- Stops a lithium pouch cell from rattling in its hard case, in a toy quadcopter's battery.
- The cell may swell with age and must not be squeezed hard when it does.
- Datum: the front end of the cell's top face, on its centreline. The face is 16 mm wide and 37.5 mm long, with long edges rounded at 1.8 mm.
- The case's roof is 0.7 mm above that face.
- A film temperature sensor, up to 0.45 mm high, lies on the cell 5.2 mm to one side of the centreline and reaches 7.7 mm back.
- In a hard landing the 9.5 g cell pushes with about 2 N.
- It is put on the cell before the case is closed. 200,000 a year.

The gap is 0.7 mm, so a pad 1 mm thick is always lightly squeezed and the cell can't rattle. Open-cell foam gives way further as the pouch swells, where a moulded rib would dig in.

The pad is 10 x 14 mm, centred on the cell. Ten millimetres stays on the flat between the rounded edges, which is 16 - 3.6 = 12.4 mm wide. Lengthwise it starts 11.75 mm from the front end, 4 mm behind the sensor film. The landing load is spread thinly: 2 N over 140 mm² is 14 kPa.

It is die-cut from adhesive-backed sheet, so it stays on the cell while the case is closed. The corners are rounded at 1 mm.

The part in build123d (millimetres):

```python
"""Cell cushion. Keeps the cell from rattling, and gives way when it swells.

Origin in the middle of its underside, 18.75 behind the front end of the cell's top face; y runs back.
"""

from build123d import *

CUSHION_SIZE = (10, 14, 1)  # squeezed to 0.7 by the lid

with BuildPart() as pad:
    with BuildSketch():
        RectangleRounded(*CUSHION_SIZE[:2], 1)
    extrude(amount=CUSHION_SIZE[2])

result = pad.part
```
